A small carton conveyor stands on four legs of 50 x 50 x 3 mm square steel tube, with 6 mm outside corners. Each leg needs an end that takes a levelling foot.

1. The foot is bought: an M16 stud, 100 mm long, on the leg's centre line, with a thin lock nut below.
2. The foot must adjust by 20 mm up and down under load, and then stay put.
3. On an uneven floor two legs may carry everything, about 400 N each. Knocks from pallet trucks push the leg sideways.
4. Nothing may stick out past the tube, where feet and brooms pass.
5. The stud's upper end stands free inside the tube.

480 are needed a year.

The foot needs a thread and the tube needs an end plate, and one piece can be both. It is a 50 mm square of S235, laser-cut with 6 mm corners to match the tube, and welded to its end. Nothing projects.

Thickness is what matters. At 16 mm the M16 thread has eight turns, more than a standard nut's 14.8 mm. The weight would need only a fraction of that. The length is there for sideways knocks, which try to rock the stud in its thread.

The thread goes right through, so the stud can rise into the tube as the foot is adjusted. The lock nut then tightens against the flat underside.

With 480 a year, the holes are tapped in a jig before welding, which keeps the thread square to the plate.

The model, in build123d:

```python
"""Leg shoe."""

import math
from collections import namedtuple
from functools import cache
from build123d import *

Cut = namedtuple("Cut", "axis at d top floor kind", defaults=["hole"])
CENTRE = [(0, 0)]
PITCH = {3: 0.5, 4: 0.7, 5: 0.8, 6: 1, 8: 1.25, 10: 1.5, 12: 1.75, 16: 2}
LEAD_IN = 0.5
GLAND_W = 3.5


def both(v):
    return (-v, v)


LEG = 50
SHOE_T = 16
ADD, CUT = Mode.ADD, Mode.SUBTRACT
AXES = {"x": Vector(1, 0, 0), "y": Vector(0, 1, 0), "z": Vector(0, 0, 1)}
SIDE = Plane.XZ  # seen from the near side: x, z, and -y toward the viewer


def spot(axis, at, level):
    return Vector(*{"x": (level, *at), "y": (at[0], level, at[1]), "z": (*at, level)}[axis])


def across(axis, level, at=(0, 0), way=1):
    """The plane square to an axis; its x is the first of the two other axes."""
    return Plane(spot(axis, at, level), x_dir=AXES["y" if axis == "x" else "x"], z_dir=AXES[axis] * way)


def rounds(axis, d, start, end, at=CENTRE, end_d=None):
    """Cylinders, or cones, along an axis."""
    planes, length = [across(axis, start, p, math.copysign(1, end - start)) for p in at], abs(end - start)
    return [Solid.make_cone(d / 2, end_d / 2, length, p) if end_d else Solid.make_cylinder(d / 2, length, p) for p in planes]


def prism(axis, outline, start, end, mode=ADD):
    """An outline, drawn on the two other axes, extruded along an axis."""
    plane = SIDE.offset(-start) if axis == "y" else across(axis, start)
    add([Solid.extrude(face.moved(plane.location), AXES[axis] * (end - start)) for face in outline.faces()], mode=mode)


def pilot_depth(cut):
    """How far the drill goes past a blind thread or dowel seat."""
    return 2 * PITCH[cut.d] + 0.5 if cut.kind == "tap" else 1.5


def pilot_d(cut):
    return round(cut.d - PITCH[cut.d] + 0.01, 1) if cut.kind in ("tap", "thread") else cut.d - 0.2


def machine(cuts):
    """Faces, bores and holes, with their lead-ins and pilot holes."""
    tools = []
    for cut in cuts:
        way = math.copysign(1, cut.floor - cut.top)
        shapes = rounds(cut.axis, cut.d, cut.top, cut.floor, cut.at)
        if cut.kind == "groove":
            shapes = [outer - inner for outer, inner in zip(rounds(cut.axis, cut.d + 2 * GLAND_W, cut.top, cut.floor, cut.at), shapes)]
        if cut.kind == "slot":
            a, b = (spot(cut.axis, p, cut.top) for p in cut.at)
            mouth = hull([(0, 0, cut.d / 2), ((b - a).length, 0, cut.d / 2)]).moved(Plane(a, x_dir=b - a, z_dir=AXES[cut.axis]).location)
            shapes = [Solid.extrude(mouth, AXES[cut.axis] * (cut.floor - cut.top))]
        tools += shapes
        if cut.kind == "fit":
            tools += rounds(cut.axis, cut.d + 2 * LEAD_IN, cut.top, cut.top + way * LEAD_IN, cut.at, cut.d)
        if cut.kind in ("tap", "dowel"):
            tools += rounds(cut.axis, pilot_d(cut), cut.floor, cut.floor + way * pilot_depth(cut), cut.at)
    if tools:
        add(tools, mode=CUT)


def hull(circles, grow=0.0):
    """The face wrapped round circles (u, v, r), given anticlockwise."""
    circles = [(Vector(u, v), r + grow) for u, v, r in circles]
    ways = [math.atan2((q - p).Y, (q - p).X) - math.acos((r - s) / (q - p).length) for (p, r), (q, s) in zip(circles, circles[1:] + circles[:1])]
    edges = []
    for k, (p, r) in enumerate(circles):
        (q, s), start, sweep = circles[(k + 1) % len(circles)], ways[k - 1], (ways[k] - ways[k - 1]) % math.tau
        out = [Vector(math.cos(start + f * sweep), math.sin(start + f * sweep)) for f in (0, 0.5, 1)]
        edges += [Edge.make_three_point_arc(*(p + v * r for v in out)), Edge.make_line(p + out[2] * r, q + out[2] * s)]
    return Face(Wire(edges))


def rounded_rectangle(x, y, r):
    return hull([(x[0] + r, y[0] + r, r), (x[1] - r, y[0] + r, r), (x[1] - r, y[1] - r, r), (x[0] + r, y[1] - r, r)])


SHOE_CUTS = [Cut("z", CENTRE, 16, SHOE_T, 0, "thread")]


@cache
def make_leg_shoe():
    with BuildPart() as shoe:
        prism("z", rounded_rectangle(both(LEG / 2), both(LEG / 2), 6), 0, SHOE_T)
        machine(SHOE_CUTS)
    return shoe.part


result = make_leg_shoe()
```
